The part holds two folding blades on a drone's motor. The datum is the motor's flat top, with x along the blades.

- Centring: a round pilot, 13.96 mm across and 2.5 mm high.
- Two M3 screws at y = ±10 come down through a flat cap and the hub into the motor.
- Blade pivots at x = ±24. Each root is 4.5 mm thick with an 11 mm radius, and needs 0.2 mm of play under the cap.
- Each blade turns on a steel bush that rests on the hub, 8 mm thick in the blade. Its 6 mm end reaches 1.3 mm into the hub, 1 mm of it at full width, and the other end stands in the cap. An M4 screw through the bush is held by the hub.
- At 4,800 rpm each blade pulls outward with 1,200 N, shared by hub and cap.
- Blades must swing at least 100 degrees each way for packing.
- 360 hubs are needed a year.

The blades' pull is the main load, and centring decides how smoothly the propeller runs. I mill the hub from aluminium flat bar and cut the pilot's recess in the same setting as the face that lies on the motor.

The plate is 6.5 mm thick and 66 mm long, 32 mm wide in the middle, with ends of 9 mm radius round the pivots. The recess is 14 mm wide and 3 mm deep, so the hub sits on its face and not on the pilot's top.

Each bush stands in a seat 6 mm wide and 1.5 mm deep. Half the pull, 600 N, on 6 × 1 mm gives 100 MPa, which the aluminium bears. The M4 screw below only clamps.

A raised boss, 14 × 30 mm and 4.7 mm high, carries the cap and keeps the blades' 0.2 mm of play however tight the screws are. It also stops each blade after 116 degrees.

CAD program (build123d, mm):

```python
"""Propeller hub."""

import math
from build123d import *

PILOT_D, PILOT_H = 14, 2.5
GRIP_R = 24
GRIP_T = 6.5
GRIP_END_R = 9
GRIP_WAIST_R = 16
BOSS_W, BOSS_L, PROP_SCREW_R = 14, 30, 10
BLADE_T = 4.5
BLADE_PLAY = 0.2
BUSH_SEAT_D, BUSH_SEAT_DEPTH = 6, 1.5  # the bush stands in hub and cap, and bears the blade's pull of 1,200 N in double shear
GRIP_GAP = BLADE_T + BLADE_PLAY
Z = Vector(0, 0, 1)
SIDES = (1, -1)
ON_FLOOR = (Align.CENTER, Align.CENTER, Align.MIN)


def sin(degrees):
    return math.sin(math.radians(degrees))


def cos(degrees):
    return math.cos(math.radians(degrees))


def turned(x, y, degrees):
    return x * cos(degrees) - y * sin(degrees), x * sin(degrees) + y * cos(degrees)


def facing(point, way):
    """The place at a point whose z looks along way."""
    return Plane(Vector(point), z_dir=Vector(way)).location


def boss(at, along, d, length, mode=Mode.ADD):
    with Locations(facing(at, along)):
        Cylinder(d / 2, length, align=ON_FLOOR, mode=mode)


def bore(at, along, d, length):
    boss(at, along, d, length, Mode.SUBTRACT)


PROP_SCREWS = [(0, s * PROP_SCREW_R) for s in SIDES]
PIVOTS = [(s * GRIP_R, 0) for s in SIDES]


def grip_plan():
    lean = math.degrees(math.acos((GRIP_WAIST_R - GRIP_END_R) / GRIP_R))
    (ax, ay), (bx, by) = turned(GRIP_WAIST_R, 0, lean), turned(GRIP_END_R, 0, lean)
    with BuildSketch() as plan:
        with BuildLine():
            for s in SIDES:
                ThreePointArc((s * ax, s * ay), (0, s * GRIP_WAIST_R), (-s * ax, s * ay))
                ThreePointArc((s * (GRIP_R + bx), -by), (s * (GRIP_R + GRIP_END_R), 0), (s * (GRIP_R + bx), by))
                for t in SIDES:
                    Line((s * ax, t * ay), (s * (GRIP_R + bx), t * by))
        make_face()
    return plan.sketch


with BuildPart() as part:
    extrude(grip_plan(), GRIP_T, dir=Z)
    with BuildSketch(Plane.XY.offset(GRIP_T)):
        SlotOverall(BOSS_L, BOSS_W, rotation=90)
    extrude(amount=GRIP_GAP)
    bore((0, 0, 0), Z, PILOT_D, PILOT_H + 0.5)
    for d, places in ((3.2, PROP_SCREWS), (4, PIVOTS)):
        with Locations(*places):
            Hole(d / 2)
    for p in PIVOTS:
        bore((*p, GRIP_T), -Z, BUSH_SEAT_D, BUSH_SEAT_DEPTH)

result = part.part
```
